- Closes the underside and rear of a tracked vehicle's sealed drive bay. An air space with two radiators lies behind it.
- Datum: x rearward, y from the middle plane, z up from the ground.
- The floor's underside ends at x 2,540, z 190. The hull sides' inner faces are at y ±427. The deck's underside is at z 700.
- Two drive units inside have 250 mm flanges, centred at x 2,650, z 330.
- The hull sides' lower edge runs from x 2,690, z 190 up to x 2,872, z 320.
- Four 12 mm hoses pass at z 540, y ±99 and ±331. Leads pass at z 600, y 0. Their grommets need 24 mm holes.
- Stones strike it from below; mud and water must stay out.
- 40 a year.

The plate has to continue the floor, rise behind the drives and reach the deck without a joint where stones hit. One laser-cut sheet of 5052 aluminium does this with two bends, of about 36° and 63°. It is 6 mm thick, 854 mm wide and welded in along its edges.

The sloping part sets the room. Its inner face passes 131 mm from the drive axis, which leaves 6 mm around the 125 mm flange radius. The level part leaves 9 mm.

The rear wall leans forward to end at x 2,812 under the deck, which opens the space behind it for the radiators. All five openings are 24 mm, cut square to that wall so that the grommets seat flat. They are high in the wall, well above the bay's floor.

The part in FreeCAD (millimetres):

```python
"""Stern plate."""

import FreeCAD as App
import Part
from FreeCAD import Vector

HULL_Y = 435
SIDE_T = 8
FLOOR_T = 6
DECK_T = 5
INSIDE_Y = HULL_Y - SIDE_T
BEND_R = {2: 3, 3: 5, 5: 8, 6: 10}  # inside radius for each thickness
DECK_Z, STEP_Z = 705, 190
UNDER_DECK_Z = DECK_Z - DECK_T
STERN_LINE = [(2540, STEP_Z), (2690, STEP_Z), (2872, 320), (2812, UNDER_DECK_Z - 0.1)]
GROMMET_HOLE = 24
TAIL_WAY_Z = 600
HOSE_WAY_Z = 540
RADIATOR_Y = 215
NIPPLE_Y = 116
SIDES = (-1, 1)


def shifted(line, by):
    """An open line moved to its left."""
    ways = [(b - a).normalize() for a, b in zip(line, line[1:])]
    lefts = [Vector(-w.z, 0, w.x) for w in ways]
    return [p + (a + b) * (by / (1 + a.dot(b))) for p, a, b in zip(line, lefts[:1] + lefts, lefts + lefts[-1:])]


def round_bends(sheet, corners, radius):
    """Round the edges across the sheet that pass through corners."""
    edges = [e for e in sheet.Edges if any(e.CenterOfMass.distanceToPoint(p) < 0.01 for p in corners)]
    return sheet.makeFillet(radius, edges)


def bent_sheet(line, t, half_width):
    """A bent sheet that lies to the left of line, with all its bends to the left."""
    near = [Vector(x, 0, z) for x, z in line]
    far = shifted(near, t)
    section = Part.Face(Part.makePolygon(near + far[::-1] + near[:1]))
    section.translate(Vector(0, -half_width, 0))
    sheet = section.extrude(Vector(0, 2 * half_width, 0))
    sheet = round_bends(sheet, near[1:-1], BEND_R[t] + t)
    return round_bends(sheet, far[1:-1], BEND_R[t])


def on_stern(y, z):
    """A place on the outside of the stern whose z points outwards."""
    (x0, z0), (x1, z1) = STERN_LINE[2:]
    way = Vector(z1 - z0, 0, x0 - x1)
    return App.Placement(Vector(x0 + (x1 - x0) * (z - z0) / (z1 - z0), y, z), App.Rotation(Vector(0, 0, 1), way))


STERN_WAYS = [on_stern(s * RADIATOR_Y + k * NIPPLE_Y, HOSE_WAY_Z) for s in SIDES for k in SIDES] + [on_stern(0, TAIL_WAY_Z)]  # for hoses and leads


def make_stern_plate():
    plate = bent_sheet(STERN_LINE, FLOOR_T, INSIDE_Y)
    hole = Part.makeCylinder(GROMMET_HOLE / 2, 3 * FLOOR_T, Vector(0, 0, -2 * FLOOR_T))
    return plate.cut([hole.transformed(way.toMatrix()) for way in STERN_WAYS])


result = make_stern_plate()
Part.show(result)
```
